Design the handwheel that turns a leadscrew of a jig grinder; the machine has two, so 240 are needed a year.
- The operator must set the slide to 0.0025 mm by feel, and also wind it quickly through 419 mm.
- Screw lead 2.54 mm; the slide resists with up to 500 N, and about a quarter of the effort reaches it (estimates).
- Shaft 18 mm with a 6 x 6 key. The hub seats against the end of a dial sleeve, the datum for distances outward along the shaft.
- A round nut, 54 mm across, clamps the hub at 40 mm.
- At full travel a tray on the table reaches out to 48 mm, from 80 mm above the shaft's axis upward. The wheel must turn past it.
- A turning handle has an M10 stud, 15 mm long, and an 18 mm shoulder.
- Bare hands, dry grinding dust.

Fine setting asks for a large wheel. At 245 mm across, 0.0025 mm of slide is 770 / 2.54 x 0.0025 = 0.76 mm of rim. For fast winding a handle stands at 86 mm radius. The torque is 500 x 2.54 / 6.28 / 0.25 = 0.8 N m, which takes about 9 N there.

So large a wheel would strike the tray if it were flat. It is dished: three spokes rise outward from the hub, and the back of the rim lies at 81.5 mm, 33.5 mm beyond the tray. The handle's boss stands on one spoke, and its back clears the tray by 26 mm.

Fingers set the depth of the dish. With rim and boss 22 mm further in, the metal would still clear, but at full travel a bare finger would have 11.5 mm behind the rim and 4 mm behind the boss, and it needs 25 mm so as not to be crushed. The spokes too lie at least 26 mm beyond the tray from 80 mm radius outward. Nearer the hub they slope back past its lower edge. There the tray is notched, 46 mm to each side of the shaft, so its nearest corner is 92 mm from the axis, and the spokes pass it at 27 mm.

Sand-cast aluminium A356 gives the curved oval spokes and the 23 mm round rim in one light piece, and 240 a year repay a pattern. Bore, keyway, both ends of the hub, and the handle's thread and seat are machined, and the wheel is polished for the hand.

The hub is 40 mm long. In front of it a 57 mm clearance lets the clamping nut in.

The model, in CadQuery:

```python
"""Table handwheel. The shaft's axis is z, pointing outward; the hub's seat, the brief's datum, lies at z = 72."""

import cadquery as cq

HUB_Z = (72, 112)
HUB_BORE = 18
HANDWHEEL_KEY = (6, 28, 3.5, 2.8)
HANDWHEEL_D, HANDWHEEL_RIM, HANDWHEEL_Z, HANDLE_R, HANDLE_Z = 245, 23, 165, 86, 172
TABLE_SPOKE = [(18, 88, 40, 22), (50, 122, 29, 21), (80, 154, 29, 16), (110, HANDWHEEL_Z, 42, 13)]  # radius, height, width, thickness; dished to leave a finger 25 mm from the tray
TABLE_SPOKES = range(0, 360, 120)


def outline(points):
    """A sketch through corners (u, v) or (u, v, radius)."""
    corners = [p[:2] for p in points]
    sketch = cq.Sketch().polygon([*corners, corners[0]])
    for u, v, r in (p for p in points if len(p) > 2):
        sketch = sketch.reset().vertices(cq.selectors.NearestToPointSelector((u, v, 0))).fillet(r)
    return sketch.reset()


def turned(points, at=(0, 0)):
    """A profile (r, z) or (r, z, radius) revolved about the vertical through that place."""
    return cq.Workplane("XZ", origin=(*at, 0)).placeSketch(outline(points)).revolve(360, (0, 0), (0, 1))


def keyed_bore(d, key, zs):
    bore = turned([(0, zs[0]), (d / 2 + 0.5, zs[0]), (d / 2, zs[0] + 0.5), (d / 2, zs[1] - 0.5), (d / 2 + 0.5, zs[1]), (0, zs[1])])
    keyway = cq.Workplane("XY", origin=(0, 0, zs[0])).box(d / 2 + key[3], key[0], zs[1] - zs[0], centered=(False, True, False))
    return bore.union(keyway)


def spoke(rows):
    """A spoke of oval section through rows (r, z, width, thickness)."""
    sections = [
        cq.Wire.makeEllipse(w / 2, t / 2, cq.Vector(r, 0, z), cq.Vector(1, 0, 0), cq.Vector(0, 1, 0))
        for r, z, w, t in rows
    ]
    return cq.Workplane(obj=cq.Solid.makeLoft(sections))


def rim(d, thick, z):
    r = (d - thick) / 2
    section = cq.Sketch().rect(thick, thick).vertices().fillet(thick / 2 - 0.25).reset()
    return (
        cq.Workplane("XZ", origin=(r, 0, z))
        .placeSketch(section)
        .revolve(360, (-r, 0), (-r, 1))
        .rotate((0, 0, 0), (0, 0, 1), 55)
    )


def table_handwheel_casting():
    casting = turned([(0, HUB_Z[0]), (24, HUB_Z[0]), (32.5, 92, 12), (33, HUB_Z[1], 3), (0, HUB_Z[1])])
    casting = casting.union(rim(HANDWHEEL_D, HANDWHEEL_RIM, HANDWHEEL_Z))
    for angle in TABLE_SPOKES:
        casting = casting.union(spoke(TABLE_SPOKE).rotate((0, 0, 0), (0, 0, 1), angle))
    boss = turned([(0, 146), (12, 146, 3), (13, HANDWHEEL_Z), (12.7, HANDLE_Z), (0, HANDLE_Z)], (HANDLE_R, 0))
    clearance = cq.Workplane("XY", origin=(0, 0, HUB_Z[1])).circle(57 / 2).extrude(HANDLE_Z - HUB_Z[1])
    return casting.union(boss).cut(clearance)


handle_hole = cq.Workplane("XY", origin=(HANDLE_R, 0, HANDLE_Z)).circle(10 / 2).extrude(-20)

result = (
    table_handwheel_casting()
    .cut(keyed_bore(HUB_BORE, HANDWHEEL_KEY, HUB_Z))  # keyed hub 18
    .cut(handle_hole)
)
```
